- Underbody of a 4 kg bench balance. Stands on three feet, is lifted by its sides, and takes 50 N pressed on the pan. Wiped with alcohol.
- Datum: x = 0 mid-plane, y = 0 front glass, z = 0 bench; mm.
- Front feet: M5 studs at (±89, -19), entering at z = 9. Rear pad: 12 across, 3 thick, at (0, 192).
- Weighing cell: M3 at x ±23, y 138 and 164, on a precise plane z = 32.
- Circuit board: M3 at x 53.5 and 94.5, y 62 and 184, z = 41.4.
- Rear openings, shared with the housing across the seam, centred on z = 49.4: DE-9 plug with screw locks at x = 66, 5.5 x 2.1 power jack at x = 91, 3 x 7 security slot at x = -70.
- Housing above: 210 wide, y -5.5 to 211, seam z = 48.5; M3 at (±78, 20), (±42, 70), (±42, 158), z = 41.4.
- Cell cover: 68 x 128 outside, 1 thick, centred (0, 138); M3 at (±40.5, 138), z = 24.5.
- Key nose: seam falls 16.5° forward to y = -79.5; screws at (±86, -67, 20), tilted 21°.
- Spirit level: 12 x 7, at (-113, 45, 42).
- 3,000 a year.

The cell needs a stiff floor that doesn't creep, and some twenty fixing points sit at different heights. At 3,000 a year a die casting in A380 aluminium gives all of them in one piece.

Walls are 3 mm and the outer sides have 4° of draft. The posts are tapered, with M3 threads about 8 mm deep. The four cell posts are cast 0.5 mm high and milled to z = 32, since the cell must not be strained by an uneven seat. The feet screw into bosses with 12 mm of M5 thread.

A kerb rises 9 mm from the floor inside the cell cover, so liquid on the floor has to climb it; a notch, 4.5 mm above the floor, lets the wires out. A 2.2 mm lip locates the housing.

For lifting, each side has a shallow finger arch about 145 mm long; the wall behind it is thickened inside so that it isn't cut thin. An ear on the left holds the spirit level, open to above. Powder coat stands up to the wiping.

CAD program (FreeCAD, mm):

```python
"""Base."""

import FreeCAD as App
import Part
from FreeCAD import Vector
from math import radians, sin, tan

BODY_HALF, BODY_FRONT, BODY_REAR, BODY_R = 105, -5.5, 211, 3.5
BASE_Z = 17
SEAM_Z = 48.5
CAST_WALL, WALL, BASE_DRAFT, SEAM_GAP = 3, 2.5, 4, 0.6
ARCH_Y, ARCH_R = 88, 850
POST_Z, POST_D, LIP_H = 41.4, 6.5, 2.2
CASE_POSTS = [(-78, 20), (78, 20), (-42, 70), (42, 70), (-42, 158), (42, 158)]
REAR_FEET = [(0, 192), (-78, 192), (78, 192)]  # the outer two only catch a tilt
FEET = [(-89, -19), (89, -19)]
FOOT_BOSS = 21
LEVEL_AT = (-113, 45)
LEVEL_Z = 42
LEVEL_D = 12
NOSE_Z = 9
NOSE_HALF = 104.3
NOSE_TAPER = 0.085
NOSE_R = 9
PANEL_SLOPE = 21
SEAM_SLOPE = 16.5
SEAM_FRONT = -79.5
CHIN_FRONT = -74.5
PANEL = App.Placement(Vector(0, -45, 54.5), App.Rotation(Vector(1, 0, 0), PANEL_SLOPE))
NOSE_BOSSES = [(-86, -33), (86, -33)]
NOSE_SEAT = -24
MAIN_AT = (74, 132)
CELL_PLUG = (-20.5, -40)
MAIN_HOLES = [(-20.5, -70), (20.5, -70), (-20.5, 52), (20.5, 52)]
SERIAL_X, JACK_X, PORT_Z, LOCK_X = 66, 91, 49.4, -70
PAN_Y = 88
FRAME_Z = 32
FRAME_SCREWS = [(x, y) for x in (-23, 23) for y in (50, 76)]
HOOD_Y = 138
HOOD = (68, 128)
HOOD_SEAT = 24.5
HOOD_SCREW = 40.5
KERB_Z = 29
MAIN_POSTS = [(MAIN_AT[0] + x, MAIN_AT[1] + y) for x, y in MAIN_HOLES]
CELL_POSTS = [(x, PAN_Y + y) for x, y in FRAME_SCREWS]
HOOD_POSTS = [(-HOOD_SCREW, HOOD_Y), (HOOD_SCREW, HOOD_Y)]
TAP_DRILL = {2.5: 2.05, 3: 2.5, 5: 4.2}
THREAD_DEPTH = 8


def slope(degrees):
    return tan(radians(degrees))


def rod(d, z0, z1):
    return Part.makeCylinder(d / 2, abs(z1 - z0), Vector(0, 0, min(z0, z1)))


def cone(d, z0, z1, draft):
    """A boss or a cored hole: d across at z0, and wider by its draft at z1."""
    height = abs(z1 - z0)
    return Part.makeCone(
        d / 2, d / 2 + height * slope(draft), height, Vector(0, 0, z0), Vector(0, 0, z1 - z0)
    )


def place(shape, points):
    return [shape.translated(Vector(*point)) for point in points]


def on_panel(shape, x, y):
    shape.Placement = PANEL * App.Placement(Vector(x, y, 0), App.Rotation())
    return shape


def loft(*wires):
    return Part.makeLoft(list(wires), True)


def corners(u0, u1, v0, v1):
    return (u0, v0), (u1, v0), (u1, v1), (u0, v1)


def rounded(points, radius, sharp=0):
    """A closed outline with rounded corners; the last few corners can stay sharp."""
    bends = []
    for i, p in enumerate(points):
        if i >= len(points) - sharp:
            bends.append((p,))
            continue
        a = (points[i - 1] - p).normalize()
        b = (points[(i + 1) % len(points)] - p).normalize()
        half = a.getAngle(b) / 2
        length = radius / tan(half)
        middle = (a + b).normalize() * (radius / sin(half) - radius)
        bends.append((p + a * length, p + middle, p + b * length))
    edges = []
    for i, bend in enumerate(bends):
        edges.append(Part.LineSegment(bends[i - 1][-1], bend[0]).toShape())
        if len(bend) == 3:
            edges.append(Part.Arc(*bend).toShape())
    return Part.Wire(edges)


def body_plan(z, inset=0.0):
    half = BODY_HALF - inset
    points = corners(-half, half, BODY_FRONT + inset, BODY_REAR - inset)
    return rounded([Vector(x, y, z) for x, y in points], max(BODY_R - inset, 1))


def nose_plan(z, angle, front, rear, inset=0.0):
    """The nose's outline on a plane, between two values of y; it narrows toward the front.

    The plane is at z above BODY_FRONT and rises toward the rear by the angle.
    """

    def at(side, y):
        x = side * (NOSE_HALF + (y - BODY_FRONT) * NOSE_TAPER - inset)
        return Vector(x, y, z + (y - BODY_FRONT) * slope(angle))

    points = [at(-1, front), at(1, front), at(1, rear), at(-1, rear)]
    return rounded(points, max(NOSE_R - inset, 4), sharp=2)


def kerb_plan(z, inset, radius):
    x, y = HOOD[0] / 2 - inset, HOOD[1] / 2 - inset
    return rounded([Vector(u, v, z) for u, v in corners(-x, x, HOOD_Y - y, HOOD_Y + y)], radius)


def ear_plan(z, r):
    x0, y = LEVEL_AT
    x1 = x0 + 18
    return Part.Wire([
        Part.LineSegment(Vector(x0, y - r, z), Vector(x1, y - r, z)).toShape(),
        Part.Arc(Vector(x1, y - r, z), Vector(x1 + r, y, z), Vector(x1, y + r, z)).toShape(),
        Part.LineSegment(Vector(x1, y + r, z), Vector(x0, y + r, z)).toShape(),
        Part.Arc(Vector(x0, y + r, z), Vector(x0 - r, y, z), Vector(x0, y - r, z)).toShape(),
    ])


def funnel(*rows):
    """A solid through rectangles (x0, x1, y0, y1, z)."""
    wires = []
    for x0, x1, y0, y1, z in rows:
        points = [Vector(x, y, z) for x, y in corners(x0, x1, y0, y1)]
        wires.append(Part.makePolygon(points + points[:1]))
    return Part.makeLoft(wires, True, True)


def ports():
    """Openings in the rear seam: DE-9 plug with screw locks 25 apart, 5.5 x 2.1 jack, 3 x 7 security slot."""
    seam = SEAM_Z + SEAM_GAP / 2

    def row(x, half, z, lean):
        return x - half + lean, x + half - lean, BODY_REAR - 5, BODY_REAR + 0.6 - lean, z

    return [
        funnel(row(x, half, z - high, high / 14), row(x, half, seam, 0), row(x, half, z + high, high / 14))
        for x, z, half, high in ((SERIAL_X, PORT_Z, 17, 8.5), (JACK_X, PORT_Z, 5.6, 7), (LOCK_X, PORT_Z, 3.5, 1.5))
    ]


def base_room():
    floor = BASE_Z + CAST_WALL
    section = [(96, floor), (101, floor), (101, BASE_Z + 13), (96, floor)]
    haunch = Part.Face(Part.makePolygon([Vector(x, BODY_REAR, z) for x, z in section])).extrude(
        Vector(0, -220, 0)
    )
    haunches = [haunch, haunch.mirror(Vector(0, 0, 0), Vector(1, 0, 0))]
    nose = loft(
        nose_plan(NOSE_Z + CAST_WALL, 0, CHIN_FRONT + 2.3, BODY_FRONT - 1.2, CAST_WALL + 1.5),
        nose_plan(SEAM_Z, SEAM_SLOPE, SEAM_FRONT + CAST_WALL, BODY_FRONT, CAST_WALL),
    )
    return loft(body_plan(floor, CAST_WALL + 2), body_plan(SEAM_Z, CAST_WALL)).cut(haunches).fuse(nose)


def base_casting():
    floor = BASE_Z + CAST_WALL
    nose = loft(
        nose_plan(NOSE_Z, 0, CHIN_FRONT, BODY_FRONT + 2.5, 1.5),
        nose_plan(SEAM_Z, SEAM_SLOPE, SEAM_FRONT, BODY_FRONT + 3.5),
    )
    above_seam = Part.makeBox(300, 300, 10, Vector(-150, -150, SEAM_Z))
    base = (
        loft(body_plan(BASE_Z, (SEAM_Z - BASE_Z) * slope(BASE_DRAFT)), body_plan(SEAM_Z))
        .fuse(nose)
        .cut(above_seam)
        .removeSplitter()
    )
    bottom = min(base.Faces, key=lambda face: face.CenterOfMass.z)
    base = base.makeFillet(1.5, bottom.Edges)

    # ear for the level
    ear_z = LEVEL_Z - CAST_WALL
    ear_r = (LEVEL_D + 6) / 2
    ear = loft(ear_plan(ear_z, ear_r - (SEAM_Z - ear_z) * slope(3)), ear_plan(SEAM_Z, ear_r))
    base = base.fuse(ear).cut(base_room()).cut(place(cone(LEVEL_D + 0.4, LEVEL_Z, SEAM_Z, 4), [LEVEL_AT]))

    # lip, which the housing laps
    lip = loft(body_plan(SEAM_Z, 1.7), body_plan(SEAM_Z + LIP_H, 1.75)).cut(
        loft(body_plan(SEAM_Z, CAST_WALL), body_plan(SEAM_Z + LIP_H, CAST_WALL - 0.1))
    )
    base = base.fuse(lip).removeSplitter()

    # finger arches
    tilt = App.Placement(Vector(BODY_HALF - 5.7, ARCH_Y, BASE_Z), App.Rotation(Vector(0, 1, 0), 25))
    arch = rod(2 * ARCH_R, -10, 15)
    arch.Placement = tilt * App.Placement(Vector(ARCH_R, 0, 0), App.Rotation())
    base = base.cut(arch).cut(arch.rotated(Vector(0, ARCH_Y, 0), Vector(0, 0, 1), 180))

    # kerb, which the cell cover laps, with a notch for the wires
    lean = (KERB_Z - floor) * slope(3)
    kerb_outside = loft(kerb_plan(floor, 1.4, 3), kerb_plan(KERB_Z, 1.4 + lean, 3 - lean))
    kerb_inside = loft(kerb_plan(floor, 3.8, 1), kerb_plan(KERB_Z, 3.8 - lean, 1 + lean))
    kerb = kerb_outside.cut(kerb_inside)
    x, y = HOOD[0] / 2 - 2, MAIN_AT[1] + CELL_PLUG[1]
    flare = (KERB_Z - HOOD_SEAT) * slope(5)
    notch = funnel(
        (x - 3, x + 3, y - 9, y + 9, HOOD_SEAT),
        (x - 3 - flare, x + 3 + flare, y - 9 - flare, y + 9 + flare, KERB_Z),
    )
    base = (
        base.fuse(kerb)
        .cut(notch)
        .fuse(place(cone(POST_D, POST_Z, floor, 2), CASE_POSTS + MAIN_POSTS))
        .fuse(place(cone(POST_D, FRAME_Z + 0.5, floor, 3), CELL_POSTS))
        .fuse(place(cone(POST_D, HOOD_SEAT, floor, 5), HOOD_POSTS))
        .fuse(place(cone(10, FOOT_BOSS, NOSE_Z + CAST_WALL, 3.5), FEET))
        .cut(place(cone(2.6, FOOT_BOSS, NOSE_Z, 3), FEET))
        .fuse(place(cone(14, 3, BASE_Z, 5), REAR_FEET))
        .cut(place(cone(8.5, 3 + CAST_WALL, floor, 5), REAR_FEET))
    )

    below_chin = Part.makeBox(300, 300, 50, Vector(-150, -150, NOSE_Z + 1 - 50))
    for x, y in NOSE_BOSSES:
        boss = on_panel(cone(10, NOSE_SEAT, NOSE_SEAT - 20, 25), x, y).cut(below_chin)
        base = base.fuse(boss).cut(on_panel(cone(6.5, NOSE_SEAT - WALL, NOSE_SEAT - 20, 25), x, y))
    return base.cut(ports())


threads = [(x, y, POST_Z) for x, y in CASE_POSTS + MAIN_POSTS] + [(x, y, FRAME_Z) for x, y in CELL_POSTS]

base = (
    base_casting()
    .cut(place(rod(8, FRAME_Z, FRAME_Z + 1), CELL_POSTS))
    # blind threads; the tap drill goes 1.5 deeper
    .cut(place(rod(3, 0, -THREAD_DEPTH), threads))
    .cut(place(rod(TAP_DRILL[3], 0, -THREAD_DEPTH - 1.5), threads))
    .cut(place(rod(3, BASE_Z, HOOD_SEAT), HOOD_POSTS))
    .cut(place(rod(5, NOSE_Z, FOOT_BOSS), FEET))
)
for x, y in NOSE_BOSSES:
    screw = on_panel(rod(3.4, NOSE_SEAT, NOSE_SEAT - WALL), x, y)
    base = base.cut(screw)

result = base.removeSplitter()
Part.show(result)
```
